Ahead of its rubber seal, this bearing needs a turning guard at each end that throws dirt and water off and makes their way in a narrow one. Distances count outward from the plane of the balls.

It is carried by the inner ring, on a ground land of 46.8 mm h6, and must turn with it at up to 1,000 rpm without working loose. At the front, the lock screws begin at 14.4 along that land.

The outer ring stands still. Its end face is at 10 and its mouth is 65 mm in diameter. Inside the mouth sits a fixed seal cup whose wall leans outward: its inside diameter is 63.6 mm at 7.7 and 64.7 mm at its edge, at 9.2. The rubber lip reaches out to 8.7 and needs room to lift and let old grease escape.

Expect dust, splashes and -10 to 80 °C. Order quantity is 40,000 a year, two to a bearing.

Friction alone can hold this part if the bore is right, so it is a thin pressing with a collar. The sheet is DC01, 0.6 mm thick, soft enough to flange and turn in, and blackened.

The collar's bore is 46.7 mm, +0.04/-0.07, so it is at least 0.04 mm tight on any land within h6. It ends at 13.9, short of the lock screws.

The plate's inner face lies at 9.7, 1 mm outside the lip, which leaves it room to lift. At 63.2 mm diameter the rim turns in and runs down to 8.3, inside the seal cup. Dirt has to pass a gap that narrows from 0.9 mm at the mouth to about 0.4 mm, against a turning wall.

Four pointed fins are embossed in the plate, tapering outward from the collar. They help to throw dirt off, and their rounded section leaves the press tool freely.

The model, in CadQuery:

```python
"""Slinger. Heights count outward from the plate's inner face, which lies 9.7 from the plane of the balls."""

import math

import cadquery as cq

INNER_D = 46.8
SPHERE_D = 72  # the bearing's outside diameter; here it only makes the blank wider than the slinger
OUTER_MOUTH_D = 65
SEAL_CORE_D = OUTER_MOUTH_D - 0.1
SEAL_CORE_T = 0.5
SLINGER_T, SLINGER_H, SLINGER_BEND = 0.6, 4.2, 0.6
SLINGER_RIM, SLINGER_GAP = 1.4, 0.35
SLINGER_D = SEAL_CORE_D - 2 * (SEAL_CORE_T + SLINGER_GAP)
SLINGER_BORE = INNER_D - 0.1
FINS, FIN_ROOT_R, FIN_TIP_R, FIN_REACH = 4, 2.6, 0.6, 28.8


def slinger_form(skin):
    """One face of a slinger and all under it: the inner face (skin 0) or the outer (skin = its thickness)."""
    root, rim, deep = SLINGER_BORE / 2 + skin, SLINGER_D / 2 - SLINGER_T + skin, 2 * SLINGER_H
    root_bend, rim_bend = SLINGER_BEND + SLINGER_T - skin, SLINGER_BEND + skin
    form = (
        cq.Workplane("XZ")
        .moveTo(0, -deep)
        .lineTo(rim, -deep)
        .lineTo(rim, skin - rim_bend)
        .tangentArcPoint((rim - rim_bend, skin), relative=False)
        .lineTo(root + root_bend, skin)
        .tangentArcPoint((root, skin + root_bend), relative=False)
        .lineTo(root, deep)
        .lineTo(0, deep)
        .close()
        .revolve(360, (0, 0, 0), (0, 1, 0))
    )

    # a cone with a ball at its tip, lying along the X axis
    fin_start, tip = SLINGER_BORE / 2 - 0.5, FIN_TIP_R + skin
    fin = (
        cq.Workplane("XZ")
        .moveTo(fin_start, 0)
        .lineTo(fin_start, -(FIN_ROOT_R + skin))
        .lineTo(FIN_REACH, -tip)
        .threePointArc(
            (FIN_REACH + tip * math.sqrt(0.5), -tip * math.sqrt(0.5)),
            (FIN_REACH + tip, 0),
        )
        .close()
        .revolve(360, (0, 0, 0), (1, 0, 0))
    )
    for k in range(FINS):
        form = form.union(fin.rotate((0, 0, 0), (0, 0, 1), 360 * (k + 0.5) / FINS))
    return form


slinger = (
    cq.Workplane("XY", origin=(0, 0, -SLINGER_RIM))
    .circle(SPHERE_D / 2)
    .extrude(SLINGER_RIM + SLINGER_H)
    .intersect(slinger_form(SLINGER_T))
    .cut(slinger_form(0))
)

result = slinger
```
